- Job: cover the top of the right front arm hinge on a folding quadcopter, hiding the hinge's detent flange and its screws.
- Datum: the hinge axis at the flat top of the shoulder; x outward, y aft.
- Shoulder top: corners at (-7.6, -10.9), (6.9, -8.6), (7.1, 9.1) and (-7.6, 11.7). The two outer corners have a 2.9 mm radius. The inner edge lies against the fuselage. At the front inner corner a hollow opens in this top: a triangle with corners at (-8.6, -9.7), (-2.4, -9) and (-8.6, -4.6), which runs on 1 mm past the inner edge.
- Flange to be covered: 1 mm high, a 10.1 mm disc with two ears 3.9 mm wide. The ears are centred at (3.7, -5.9) and (-3.7, 5.9), with screw heads flush in them.
- Folded propeller blades pass above, so nothing may stand higher than 2.4 mm.
- It carries no hinge load, but gets knocks in a bag.
- Service staff must be able to take it off to reach the screws.
- Quantity: 60,000 a year.

With 2.4 mm of height and a 1 mm flange to clear, the cap is a shallow lid 2 mm high. It is injection moulded in PA6-GF30, which takes knocks at this thickness.

- The outline is that of the shoulder's top, so the sides of the two run on flush.
- A recess 1.1 mm deep clears the flange and leaves a 0.9 mm roof. The spare 0.1 mm keeps the roof off the flange. A thin adhesive film on the shoulder holds the cap and lets it be peeled off for service. It needs no screw.
- The recess stops about 0.95 mm inside the edge. That rim rests on the shoulder all round, but for about 4 mm of the inner edge where it spans the hollow, and still clears the ears.
- The top edges have a 0.5 mm chamfer, except along the fuselage, where a sharp edge keeps the joint narrow.
- The sides have 1° of draft, and a plain two-plate mould forms everything.

CAD program (CadQuery, mm):

```python
"""Right shoulder cap, mirrored from the left one.

The hinge axis stands at x = -36, y = 0, and the shoulder's top at z = 9.2. Outward is -x, and +y is aft.
"""

import math
import cadquery as cq

DRAFT = 1.0
JAW_GAP = 11.4
THICK_JAW = 3.5
CAP_H = 2
JAW_TOP = JAW_GAP / 2 + THICK_JAW
SHOULDER = [(28.3, -11), (43, -8.7), (43.2, 9.2), (28.3, 11.8)]
SHOULDER_R = 3
EAR_T = 1


def outline(inset):
    """The shoulder's outline with its outer corners rounded, drawn in by inset."""
    at = [cq.Vector(x, y) for x, y in SHOULDER]
    corners = []
    for k, p in enumerate(at):
        before = (p - at[k - 1]).normalized()
        after = (at[(k + 1) % len(at)] - p).normalized()
        inward = cq.Vector(0, 0, 1).cross(before + after)
        corner = p + inward * (inset / (1 + before.dot(after)))
        corners.append((corner.x, corner.y))
    return (
        cq.Sketch()
        .polygon(corners + corners[:1])
        .vertices("not <X")
        .fillet(SHOULDER_R - inset)
    )


def make_left_cap():
    base = outline(0.1)
    top = outline(0.1 + CAP_H * math.tan(math.radians(DRAFT)))
    cap = (
        cq.Workplane("XY")
        .placeSketch(base, top.moved(cq.Location(cq.Vector(0, 0, CAP_H))))
        .loft(ruled=True)
    )
    cap = cap.faces(">Z").edges("not <X").chamfer(0.5)
    pocket = cq.Workplane("XY").placeSketch(outline(1.05)).extrude(EAR_T + 0.1)
    return cap.cut(pocket).translate((0, 0, JAW_TOP))


result = make_left_cap().mirror("YZ")
```
